A pin has to hold two plates of a toy's pivot together for life while they turn on each other at up to 55 rpm.

Measure from the outer face of the acetal plate. It has a well 4.5 mm wide and 1.3 mm deep, then a 3 mm hole through a web that ends at 2.5 mm. The pin enters from this side, and nothing may stand out of the well, since a block lies against that face. The ABS plate beyond has a 2.8 mm hole from 2.7 mm to a flat floor at 4.55 mm. The last millimetre of that hole is moulded at 2.5 mm, and a 1.4 mm well opens in its floor.

The plates need 0.05 mm of end play under the pin's head. A child can pull with 60 N before the blocks' studs let go. Yearly need: 160,000.

A metal pin would need a thread or a riveted end in a very short hole. An ABS pin can be welded to the ABS plate, so it is moulded in that.

The shank is 2.8 mm thick. It slides through the upper hole and melts its way into the tight last millimetre under ultrasound. From the web's face to the floor is 3.25 mm. The shank is 3.3 mm long, so it stops on the floor with 0.05 mm left under the head. The ultrasound must end as the tip lands: it stands on a ring of only 2.3 mm², between 1.4 and 2.2 mm, which would melt too and use up the play. A 0.3 mm chamfer leads it in.

The head is 4.3 mm across and 1 mm thick, which leaves it 0.25 mm below the plate's face. It bears on a ring between 3 and 4.3 mm: 60 N on 7.5 mm² is 8 MPa. Shear through the head's root is 60/(π x 2.8 x 1) = 7 MPa.

The part in CadQuery (millimetres):

```python
"""Pivot pin. Goes in between the acetal plate's studs, and is welded ultrasonically into the ABS plate.
z = 0 is the underside of the head, 1.25 mm in from the acetal plate's outer face; the shank points to +z, further in."""

import cadquery as cq

EDGE = 0.3
PIVOT_D, PIVOT_LENGTH, PIVOT_HEAD_D, PIVOT_HEAD = 2.8, 3.3, 4.3, 1

shank = cq.Workplane("XY").circle(PIVOT_D / 2).extrude(PIVOT_LENGTH).faces(">Z").edges().chamfer(EDGE)
head = cq.Workplane("XY").circle(PIVOT_HEAD_D / 2).extrude(-PIVOT_HEAD)

result = shank.union(head)
```
